Tools bolt to the end of a robot's wrist through this part, which turns with the last gearbox. Heights are from the tool's mounting face, toward the wrist.

- Tool side to ISO 9409-1-40-4-M6: 50 h8 spigot 6 long, 25 H7 recess, four M6 and one 6 mm pin hole on a 40 circle, the pin at 0° and the screws at 45° and every 90° on.
- Gearbox output face at 18, 52 mm across, with M4 threads on a 40 circle at 70°, 110°, 160°, 200°, 250° and 290°.
- The gearbox's fixed nose is 64 across and ends at 22. Fixed screw heads on a 72 circle end at 27.
- A tube, 15 outside and 12.5 inside, stands in the centre from 10 upward. Grease must not leak past it.
- A 4 mm gauge key must be able to fix the zero position. It also enters a slot in the underside of the fixed housing, 27 to 30 up and 40.5 to 54 mm from the axis. At zero that slot stands at 30°, anticlockwise from the pin as seen from the wrist.
- Tool 10 kg, 20 N m across the axis; peak torque 23 N m.
- Spatter and splashes. 400 a year.

Both bolt patterns share the 40 mm circle, so the holes lie close together. Between an M6 thread and the next counterbore only about 1.9 mm remains, and outside a counterbore 1.2 mm. I therefore use C45 steel, which also gives the tool's M6 threads a long life. It is blackened and oiled, since bare C45 would rust from the splashes.

The piece is turned, then drilled, reamed and tapped on the mill. It steps from the 50 mm spigot to 62 and 70 mm and is 26 mm high. The program draws the spigot at 49.98 mm, in the middle of h8, which runs from 49.961 to 50.000 mm. The 0.04 mm that usually comes off a spigot would leave 49.96 mm, just under the limit, so only half of it comes off here.

The M4 screws go in from the tool side. Their heads sink 12 mm deep, leaving 6 mm under each head. At 23 N m they must hold 23 / 0.02 = 1,150 N by friction, which six of them do.

A 52 mm register, 3 deep, centres the flange on the gearbox. Above it a thin skirt reaches round the fixed nose with 0.5 mm of gap and shields its seal from spatter. It stops 1 mm short of the screw heads.

An O-ring recess surrounds the tube's bore and seals the flange to the gearbox's face. The tube is set in its bore with retaining compound, which keeps grease from creeping along it.

A 4 mm slot in the rim, at 30°, takes the gauge key. It is open outward and toward the tool, from 12 to 19, so the key must be a stepped plate that reaches round the rim and up into the housing's slot.

CAD program (CadQuery, mm):

```python
"""Tool flange. z = 0 is the tool's mounting face, and z points toward the wrist.

FLANGE_STEPS, J6_SEAT_Z and J6_TUBE give heights from the wrist's centre, which lies FLANGE_DROP above that face.
"""

import math
import cadquery as cq

FLANGE_DROP = 119
FIT = 0.04  # usually comes off a spigot or slip-fit shaft; here only half of it does
LEAD_IN = 0.5
PITCH = {3: 0.5, 4: 0.7, 5: 0.8, 6: 1, 8: 1.25, 10: 1.5, 12: 1.75}
CLEARANCE = {3: 3.4, 4: 4.5, 5: 5.5, 6: 6.6, 8: 9, 10: 11, 16: 18}
THIN_CORD = 1.5  # of O-rings
SEAL_STEP = {THIN_CORD: (3.9, 1.15)}  # round a spigot: so much wider, and deep; it squeezes the cord by a quarter
ZERO_KEY = 4
J6_REDUCER = {"body": 64, "out_z": 19, "out_d": 52, "out_pcd": 40, "out_angles": (70, 110, 160, 200, 250, 290)}
J6_SEAT_Z = -82
FLANGE_STEPS = ((70, -93), (62, -107), (50, -113))  # diameter and where it begins
ISO_PCD, ISO_RECESS, ISO_PIN = 40, (25, 5), 6  # ISO 9409-1-40-4-M6, its spigot 6 long
FLANGE_RING = 24  # the O-ring between flange and reducer
J6_TUBE = (15, 12.5, -109, -39)  # outside, bore, from and to
HEAD_YAW = 60


def polar(radius, degrees):
    return radius * math.cos(math.radians(degrees)), radius * math.sin(math.radians(degrees))


def stepped(start, *steps, edge=LEAD_IN, bore=False):
    """The (radius, z) of a stepped round from z = start; steps are (diameter, z at its end). Corners that stand out are chamfered."""
    way, points = -1 if bore else 1, []
    for k, (d, end) in enumerate(steps):
        for z, along, other in ((start, 1, steps[k - 1 : k] if k else ()), (end, -1, steps[k + 1 : k + 2])):
            cut = min(edge, way * (d - other[0][0]) / 4) if other else edge
            points += [(d / 2 - way * cut, z), (d / 2, z + along * cut)][::along] if cut > 0 else [(d / 2, z)]
        start = end
    return points


def bored(start, *steps, edge=LEAD_IN):
    return stepped(start, *steps, edge=edge, bore=True)


FLANGE_TOP = FLANGE_DROP + FLANGE_STEPS[0][1]
FLANGE_SEAT = FLANGE_DROP + J6_SEAT_Z - J6_REDUCER["out_z"]
J6_TUBE_Z = (FLANGE_DROP + J6_TUBE[2], FLANGE_DROP + J6_TUBE[3])

outside = stepped(0, *((d - FIT / 2 * (d == FLANGE_STEPS[-1][0]), FLANGE_DROP + z) for d, z in FLANGE_STEPS[::-1]))  # half of FIT: the middle of 50 h8
bore = bored(
    0,
    ISO_RECESS,
    (J6_TUBE[1], J6_TUBE_Z[0]),
    (J6_TUBE[0], FLANGE_SEAT - SEAL_STEP[THIN_CORD][1]),
    (FLANGE_RING + 2 * THIN_CORD, FLANGE_SEAT),
    (J6_REDUCER["out_d"], FLANGE_SEAT + 3),
    (J6_REDUCER["body"] + 1, FLANGE_TOP),
    edge=0.3,
)

tool_face = cq.Workplane(cq.Plane(origin=(0, 0, 0), xDir=(1, 0, 0), normal=(0, 0, -1)))

zero_slot = (
    cq.Workplane("XY", origin=(0, 0, FLANGE_SEAT + 1))
    .center(FLANGE_STEPS[0][0] / 2 + 1.5, 0)
    .slot2D(5 + ZERO_KEY, ZERO_KEY)
    .extrude(-10)
    .rotate((0, 0, 0), (0, 0, 1), 90 - HEAD_YAW)
)

result = (
    cq.Workplane("XZ")
    .polyline([*outside, *bore[::-1]])
    .close()
    .revolve(360, (0, 0, 0), (0, 1, 0))
    # output screws
    .copyWorkplane(tool_face)
    .pushPoints([polar(J6_REDUCER["out_pcd"] / 2, -a) for a in J6_REDUCER["out_angles"]])
    .cboreHole(CLEARANCE[4], 7.5, FLANGE_SEAT - 6, depth=FLANGE_SEAT + 0.5)
    # tool screws
    .copyWorkplane(tool_face)
    .polarArray(ISO_PCD / 2, 45, 360, 4)
    .cboreHole(6 - PITCH[6], 6, 9, depth=9 + 2.5 * PITCH[6])
    # pin
    .copyWorkplane(tool_face)
    .pushPoints([(ISO_PCD / 2, 0)])
    .hole(ISO_PIN, depth=7 + 1.5)
    .cut(zero_slot)
)
```
